The water hose of a panel-washing robot hangs from an arm that swings freely round a fixed upright stem. We need the arm's hub, 100 a year. It turns on two sealed 6803 bearings (17 × 26 × 5 mm), whose inner rings are held 35 mm apart on the stem; the lower bearing's underside is the datum, and the upper one ends at 45 mm. The arm is an aluminium tube, 25 mm across with a 2 mm wall, which leaves the hub at right angles with its axis at 22 mm. The hose hangs on it with 60 N, 371 mm from the stem's axis. Sun, rain and spray all year.

The hose's pull makes a moment of 60 × 0.371 = 22 N m, which the bearings take as a couple. They sit at the very ends of the hub, 40 mm between centres, so each carries about 560 N.

The hub is turned from 6061-T6 bar, 38 mm across and 45 mm long, and the arm's tube is welded to its side. Welding pulls the bore out of round, so the two bearing seats are bored to size afterwards, 0.01 mm under the bearings' 26 mm for a light press. The tube's joint covers heights from 9.5 to 34.5 mm, which keeps it at least 4.5 mm clear of either seat.

Between the seats the bore is 23 mm. That leaves a 1.5 mm shoulder for each outer ring, 35 mm apart like the inner rings, and a 7.5 mm wall behind the weld. Anodising and a powder coat protect it outdoors. The bore is plugged for both, as either layer would spoil the seats' 0.01 mm fit.

CAD program (build123d, mm):

```python
"""Mast sleeve. spare: what is left in the seats until the boom is welded on."""

from build123d import *

MAST_H = 45
MAST_D = 38
MAST_BEARING_D = 26
MAST_BEARING_W = 5
MAST_BORE = 23
PRESS = 0.01


def outline(corners, plane=Plane.XY, radius=0):
    with BuildSketch(plane) as sketch:
        with BuildLine():
            Polyline(*corners, close=True)
        make_face()
        if radius:
            fillet(sketch.vertices(), radius)
    return sketch.sketch


def half_section(corners):
    """The half section of a turned piece from (diameter, z) corners; a third number chamfers that corner."""
    with BuildSketch(Plane.XZ) as sketch:
        add(outline([(d / 2, z) for d, z, *_ in corners]))
        for d, z, size in (c for c in corners if len(c) == 3):
            chamfer(sketch.vertices().sort_by_distance((d / 2, z, 0))[0], size)
    return sketch.sketch


spare = 0

low, top, seat, lead = MAST_BEARING_W, MAST_H - MAST_BEARING_W, MAST_BEARING_D - PRESS - spare, 0.4 + spare / 2
with BuildPart() as part:
    revolve(half_section([(seat, 0, lead), (MAST_D, 0, 1), (MAST_D, MAST_H, 1), (seat, MAST_H, lead), (seat, top), (MAST_BORE, top), (MAST_BORE, low), (seat, low)]), Axis.Z)

result = part.part
```
